- Joins the tail end of a servo in a robot's arm to the next piece of the arm.
- Servo end: flat, 17 × 25 mm, with four 1.6 mm pilots 4.5 mm deep, at ±5.5 across and ±10 along the servo's shaft direction, from the middle of the end. Screws are 2 mm tapping screws with heads 3.8 mm across and 1.7 high.
- The next piece's end face lies 3.8 mm beyond the servo's end. It can offer an opening up to 12 mm across and 8 mm deep, and one 2 mm cross screw, 4 mm in from its face.
- That screw comes in line with the servo's shaft at the wrist, and at 60° to it at the elbow, on left and right arms. One part should serve all four places.
- Load: 0.61 N m of bending or twist from a stalled elbow.
- Needed: 24,000 a year.

One part has to hold the next piece at 0° or at 60° either way, and a hexagon does just that. The plug is 10 mm across flats and 7.5 mm long, with a screw pilot in every flat. Three holes drilled through make all six.

The part is ABS, injection moulded, with the pilots drilled in a jig afterwards; moulding them would take slides from six sides. A 4 mm core keeps the plug from being a solid lump.

The plug is weakest where the holes cross. About 70 mm³ of section modulus is left there, so 0.61 N m gives 610 / 70 = 9 MPa.

The plate is 2 mm thick, so 6 mm screws bite 4 mm into the servo. With the screws 11 mm apart the short way, bending pulls each with 610 / 11 / 2 = 28 N. A 15 mm collar, 1.8 mm high, carries the next piece just clear of the screw heads.

CAD program (CadQuery, mm):

```python
"""Tail mount. x counts from the axis of the servo's shaft, so the servo's end lies at x = 24; y is across that end, z along the shaft."""

import math
import cadquery as cq

WALL = 2
DRAFT = 0.6
LEAD_IN = 0.3
PILOT = 1.6
CLEAR = 2.2
TAIL = 24
FLANK = 12
FACE = 12.5
CORNER = 3.5
MOUNT_Z = 10
TAIL_PILOT_Y = 5.5
MOUNT_COLLAR = (15, 1.8)  # keeps the next piece clear of the screw heads
MOUNT_NOTCH = (1.6, 5)
HEX_AF, HEX_L, HEX_CORE, HEX_SCREW = 10, 7.5, 4, 4  # the plug of a tail mount
WRIST = TAIL + WALL + MOUNT_COLLAR[1]  # end face of the next piece

TAIL_SCREWS = [(y, z) for y in (-TAIL_PILOT_Y, TAIL_PILOT_Y) for z in (-MOUNT_Z, MOUNT_Z)]


def make_tail_mount(drilled=True):
    """A plate on a servo's tail end, with a hexagon plug that has a pilot in each flat."""
    half = FLANK - CORNER + 1
    plate = cq.Workplane("YZ", origin=(TAIL, 0, 0)).rect(2 * half, 2 * FACE).extrude(WALL).edges("|X").fillet(1)
    collar = cq.Workplane("YZ", origin=(TAIL + WALL, 0, 0)).circle(MOUNT_COLLAR[0] / 2).extrude(MOUNT_COLLAR[1])
    plug = (
        cq.Workplane("YZ", origin=(WRIST, 0, 0))
        .polygon(6, 2 * HEX_AF / math.sqrt(3))
        .extrude(HEX_L, taper=DRAFT)
        .faces(">X")
        .edges()
        .chamfer(LEAD_IN)
    )
    openings = (
        cq.Workplane("YZ", origin=(TAIL, 0, 0))
        .pushPoints(TAIL_SCREWS)
        .circle(CLEAR / 2)
        .pushPoints([(0, -FACE), (0, FACE)])
        .rect(3.6, 2 * WALL)
        .pushPoints([(-half, 0), (half, 0)])
        .rect(*MOUNT_NOTCH)
        .extrude(WALL)
    )
    depth = WRIST + HEX_L - TAIL
    core = cq.Solid.makeCone(
        HEX_CORE / 2,
        HEX_CORE / 2 - depth * math.tan(math.radians(DRAFT)),
        depth,
        pnt=cq.Vector(WRIST + HEX_L, 0, 0),
        dir=cq.Vector(-1, 0, 0),
    )
    mount = plate.union(collar).union(plug).cut(openings).cut(cq.Workplane(obj=core))
    if drilled:
        pilot = cq.Workplane("XY").center(WRIST + HEX_SCREW, 0).circle(PILOT / 2).extrude(HEX_AF, both=True)
        for turn in (0, 60, 120):
            mount = mount.cut(pilot.rotate((0, 0, 0), (1, 0, 0), turn))
    return mount


result = make_tail_mount()
```
